- Closes a three-pole 100 A, 415 V breaker's arc chambers and mechanism.
- Datum: centre of the breaker's back; x to the line end, z outward, mm.
- Base: 130 x 75, joint at z 40, fixing points (-35, ±12.5) and (18, ±31.8). Grooves 2.4 x 4.2 deep at y ±12.5, lips 1.2 x 4 high at y ±35.6, x 21.8 to 51.6.
- Arc chutes: y 0, ±25; x 22.4 to 39.2; z to 35.7, beyond x 24.3 to 46, beyond x 33 to 53.2. Vent sheets, 1 thick and 19.2 wide, at x 39.8, z to 53.2. Gas from 10 kA faults leaves at the line end.
- Front cover: rests on z 56; fixing points (±31, ±27) at z 63.5.
- Crossbar, 8 mm, at x -4.5, z 15, and trip bar, 5 mm, at x -27, z 35, run across the poles. Above them the base's walls have slots, 8.2 and 5.2 wide at the bars, open to the joint.
- Handle and shutter ends, 17.4 wide, sweep x -34.5 to 31 down to z 49.5; the handle's root, 31 wide, sweeps x -22.7 to 19.3.
- Front access: 13 mm terminal screw heads at x ±56.5, M4 screws at (±55.5, ±12.5), 3 mm test plunger at (-20.8, 27).
- 100,000 a year.

Arc gas has to leave at the line end and reach neither the next pole nor the mechanism, while a handle swings through the same cover. The many walls, bosses and holes suit injection moulding, here in flame-retardant glass-filled PA6.

The deck is 2.5 mm thick and the walls between the arc chambers 2.4 mm. Tongues 2 mm thick reach 4 mm into the base's grooves, so gas cannot cross the joint in a straight line. Above the joint a cross wall of 3.8 mm, 2.8 mm where the handle's opening is widest, separates the arc chambers from the mechanism. Below the joint the base's 5.6 mm slots for the contact arms stay open, so some gas still gets through.

The handle's opening overlaps the centre chamber in length. There I lower the chamber's roof to z 47 and end the opening at z 49, which leaves 2 mm of wall; otherwise the arc would have a way out beside the handle. The opening is 18.2 mm wide for the skirt and shutter, and 33.2 mm where the handle's root swings.

Holes of 13.6 mm pass the terminal screws' heads. Four posts 7.5 mm high carry the front cover.

The side slots, 1.55 mm deep, stand only at x -27, beside the mechanism. A second pair at x 27 would cut into the outer walls of the outer arc chambers and leave only 0.55 mm there, which a 10 kA fault could blow out. No neighbour needs that pair, and without it the wall above the base's lips is 2.1 mm.

CAD program (CadQuery, mm):

```python
"""Main cover."""

import math

import cadquery as cq

LENGTH = 130
WIDTH = 75
JOINT = 40
DECK = 56
STEP_X, STEP, END_R = (61.3, 63), 1, (2.2, 1.5)
CHANNEL, RECESS, JOINT_GAP = 14.6, 1, 0.8
SLOT_X, SLOT_W, SLOT_L, SLOT_DEEP = 27, 3.6, 8, 1.2
POCKET_X, POCKET_Z, POCKET = (5.2, 9), 44, 1.8
GRIP_W = 13
DRAFT = 0.5
WALL = 2
DECK_T = 2.5
ROOT_R = 0.6
PLAY, PIN_PLAY, PILOT, SCREW_HOLE = 0.2, 0.1, 2.5, 3.2
PITCH, BAY, MOUTH, THROAT, ARM_SLOT, LATCH_ROOM, FRAME_ROOM = 25, 19, 17.7, 13.2, 5.6, 27.4, 32.8  # widths
POLES, SIDES = (-PITCH, 0, PITCH), (-1, 1)
BAY_IN, BAY_OUT, LANE_IN, BAR_BAY_IN = PITCH - BAY / 2, PITCH + BAY / 2, PITCH - ARM_SLOT / 2, PITCH - THROAT / 2
FRAME_BAY = (-24.6, 20)
BAR_BAY = (-11.6, 11.6)
ARC_BAY = (22, 40)
FEET_X = (-16.5, 16.5)
FOOT_W = 6.4
FOOT_BAYS = [(x - FOOT_W / 2 - 0.3, x + FOOT_W / 2 + 0.3) for x in FEET_X]
LAP_X, LAP, TONGUE_Y, LIP_Y = (22, 51.4), 4, (11.5, 13.5), (35, 36.2)  # the joint is lapped all along the arc chambers
ARC_WALL_X, HATCH_X, HATCH_W, HATCH_Z = 23.8, (-34.5, 31.1), 18.2, 49
MOUNTS = [(i * 55.5, j * PITCH / 2) for i in SIDES for j in SIDES]  # for M4 mounting screws, ISO 273, on 111 x 25
MOUNT_HOLE, GROOVE_X = 4.5, 62
COVER_SCREWS = [(x, j * y) for x, y in ((-35, PITCH / 2), (18, 31.8)) for j in SIDES]  # none stands between arc chambers
FRONT_SCREWS = [(i * 31, j * 27) for i in SIDES for j in SIDES]
FRONT_POST = 63.5
TERMINAL_X = 56.5
TERMINALS = [(i * TERMINAL_X, y) for i in (1, -1) for y in POLES]
VENT_X = 39.8
BARRIER_X = -45.4
BAR = cq.Vector(-4.5, 15)
BAR_D = 8
TRIP_BAR = cq.Vector(-27, 35)
TRIP_D = 5
BUTTON_X = -20.8
BUTTON_Y = 27
STEM_D = 3
BAR_CAP, TRIP_CAP = BAR.y + (BAR_D + PLAY) / 2, TRIP_BAR.y + (TRIP_D + PLAY) / 2  # 0.1 above crossbar and trip bar; the tongues over them end PIN_PLAY higher


def mirrored(half):
    """Corners (x, y, radius) of one half, closed by their image in the x axis."""
    return half + [(x, -y, r) for x, y, r in reversed(half)]


def rounded(corners):
    face = cq.Face.makeFromWires(cq.Wire.makePolygon([cq.Vector(x, y) for x, y, _ in corners], close=True))
    for x, y, radius in corners:
        corner = min(face.Vertices(), key=lambda v: (v.Center() - cq.Vector(x, y)).Length)
        face = face.fillet2D(radius, [corner])
    return face.outerWire()


def blocks(xs, row, zs, radius=0, end=0):
    """Ribs or pockets in a row (places across, width); they narrow by the draft from the first height to the second, where they may be rounded."""
    places, width = row
    outline = cq.Sketch().rect(abs(xs[1] - xs[0]), width)
    if radius:
        outline = outline.vertices().fillet(radius)
    block = cq.Workplane().placeSketch(outline).extrude(abs(zs[1] - zs[0]), taper=DRAFT)
    if end:
        block = block.edges(">Z").fillet(end)
    if zs[1] < zs[0]:
        block = block.rotate((0, 0, 0), (1, 0, 0), 180)
    solid = block.solids().val()
    return cq.Workplane().newObject([solid.translate(cq.Vector(sum(xs) / 2, y, zs[0])) for y in places])


def posts(places, diameter, zs):
    """Bosses or holes."""
    height = abs(zs[1] - zs[0])
    end_radius = diameter / 2 - height * math.tan(math.radians(DRAFT))
    way = cq.Vector(0, 0, 1 if zs[1] > zs[0] else -1)
    return cq.Workplane().newObject(
        [cq.Solid.makeCone(diameter / 2, end_radius, height, cq.Vector(x, y, zs[0]), way) for x, y in places])


def poles(width):
    return POLES, width


def sides(inner, outer):
    return [j * (inner + outer) / 2 for j in SIDES], outer - inner


def centre(width):
    return [0], width


def case_blank(to):
    """The outside of base or main cover: stepped corners, side channels, and grooves for phase barriers."""
    side = -WIDTH / 2
    quarter = [(CHANNEL / 2 - 0.3, side + RECESS, 0.5), (CHANNEL / 2 + 0.1, side, 0.5), (STEP_X[0], side, 0.6),
               (STEP_X[1], side + STEP, 0.6), (LENGTH / 2, side + STEP, 1)]
    outline = rounded(mirrored([(-x, y, r) for x, y, r in reversed(quarter)] + quarter))
    narrowed = outline.offset2D(-abs(to - JOINT) * math.tan(math.radians(DRAFT)))[0]
    case = cq.Workplane(obj=cq.Solid.makeLoft(
        [outline.translate(cq.Vector(0, 0, JOINT)), narrowed.translate(cq.Vector(0, 0, to))], True))
    ends = (
        cq.Workplane("XZ", origin=(0, 0, JOINT))
        .rect(LENGTH + 0.1, 2 * abs(to - JOINT))
        .extrude(WIDTH, both=True)
        .edges("|Y")
        .fillet(END_R[to > JOINT])
    )
    case = case.intersect(ends)
    for i in SIDES:
        case = case.cut(posts([(i * GROOVE_X, j * PITCH / 2) for j in SIDES], 3.6, (to, JOINT)))
        case = case.cut(blocks((i * GROOVE_X, i * LENGTH), sides(PITCH / 2 - 1.2, PITCH / 2 + 1.2), (to, JOINT)))
    return case


under = DECK - DECK_T
inside, chamber = (JOINT, under), (ARC_WALL_X, VENT_X + 0.7)
middle, outer = centre(PITCH - 2.4), sides(PITCH / 2 + 1.2, BAY_OUT)

cover = case_blank(DECK)
for xs, row in (  # the pole bays; a cross wall shuts the arc chambers off from the mechanism
        ((BARRIER_X + 1, FEET_X[0]), centre(LATCH_ROOM)),
        (FEET_X, centre(FRAME_ROOM)),
        *[(xs, centre(2 * (LANE_IN - WALL))) for xs in FOOT_BAYS],
        ((BARRIER_X + 1, FRAME_BAY[1]), sides(LANE_IN, BAY_OUT)),
        ((BARRIER_X + 1, FRAME_BAY[0] - PLAY), sides(BAY_IN, BAY_OUT)),
        (BAR_BAY, sides(BAR_BAY_IN, BAY_OUT)),
        ((HATCH_X[1] + WALL, chamber[1]), middle),
        (chamber, sides(PITCH / 2 + 1.2, LIP_Y[0] + 0.4)),
        ((VENT_X - 1, TERMINAL_X), poles(THROAT + 1)),  # the vents
        *[(xs, row) for xs in ((-51.5, BARRIER_X - 1), (chamber[1] + WALL, 51.5)) for row in (middle, outer)],
        *[((i * 49, i * end), row) for i in SIDES for end, row in ((LENGTH, poles(MOUTH)), (62.5, sides(PITCH, BAY_OUT)))]):
    cover = cover.cut(blocks(xs, row, inside, radius=0.9, end=ROOT_R))
cover = cover.cut(blocks((ARC_WALL_X, HATCH_X[1] + 3 * WALL), middle, (JOINT, HATCH_Z - WALL), radius=0.9, end=ROOT_R))
cover = cover.union(posts(COVER_SCREWS, 6.8, (under, JOINT)))
for axis, diameter, cap, ys in ((BAR, BAR_D, BAR_CAP, (FRAME_ROOM / 2, BAR_BAY_IN)), (TRIP_BAR, TRIP_D, TRIP_CAP, (LATCH_ROOM / 2, BAY_IN))):
    # tongues fill the walls over the bars
    cover = cover.union(blocks((axis.x - diameter / 2, axis.x + diameter / 2), sides(*ys), (JOINT, cap + PIN_PLAY)))
cover = cover.union(blocks(LAP_X, sides(*TONGUE_Y), (JOINT, JOINT - LAP)))
cover = cover.union(blocks((ARC_BAY[0] + PLAY, ARC_WALL_X), poles(BAY - 0.6), (JOINT, JOINT - LAP)))
cover = cover.cut(blocks((LAP_X[0] - PLAY, LAP_X[1] + PLAY), sides(LIP_Y[0] - 0.8, LIP_Y[1] + 0.15), (JOINT, JOINT + LAP + PLAY)))
cover = cover.union(blocks((HATCH_X[0] - WALL, HATCH_X[0] + 1), centre(GRIP_W), (under, HATCH_Z + 1)))  # stops the shutter

# The room in which yoke, handle and shutter swing through the deck
cover = cover.cut(blocks(HATCH_X, centre(HATCH_W), (DECK, HATCH_Z)))
cover = cover.cut(blocks((FRAME_BAY[0] + 1.5, FRAME_BAY[1] + 1), centre(FRAME_ROOM + 0.4), (DECK, HATCH_Z)))

cover = cover.union(posts(FRONT_SCREWS, 6.4, (DECK, FRONT_POST)))
cover = (
    cover.edges("%CIRCLE")
    .filter(lambda e: abs(e.Center().z - DECK) < 0.01 and abs(e.radius() - 3.2) < 0.01)
    .fillet(ROOT_R)
)
cover = cover.cut(posts(FRONT_SCREWS, PILOT, (FRONT_POST, DECK - 1)))
cover = cover.cut(posts(COVER_SCREWS, SCREW_HOLE + 0.3, (JOINT, DECK)))
cover = cover.cut(posts(MOUNTS, MOUNT_HOLE + 0.3, (JOINT, DECK)))
cover = cover.cut(posts(TERMINALS, 13.6, (under, DECK)))
cover = cover.cut(posts([(BUTTON_X, BUTTON_Y)], STEM_D + 0.3, (under, DECK)))
cover = cover.cut(blocks((-CHANNEL / 2 + 0.6, CHANNEL / 2 - 0.6), sides(WIDTH / 2 - POCKET, WIDTH), (JOINT, JOINT + JOINT_GAP)))
for i in SIDES:  # the stepped recess
    cover = cover.cut(blocks((i * POCKET_X[0], i * POCKET_X[1]), sides(WIDTH / 2 - POCKET, WIDTH), (DECK, POCKET_Z)))

normal = cq.Vector(0, -math.cos(math.radians(DRAFT)), math.sin(math.radians(DRAFT)))
slots = (
    cq.Workplane(cq.Plane(origin=normal * (WIDTH / 2 - SLOT_DEEP), xDir=(1, 0, 0), normal=normal))
    .pushPoints([(-SLOT_X, DECK)])  # none toward the line end, where the arc chambers need their whole wall
    .slot2D(2 * SLOT_L, SLOT_W, 90)
    .extrude(WALL)
)
cover = cover.cut(slots).cut(slots.mirror("XZ"))

result = cover
```
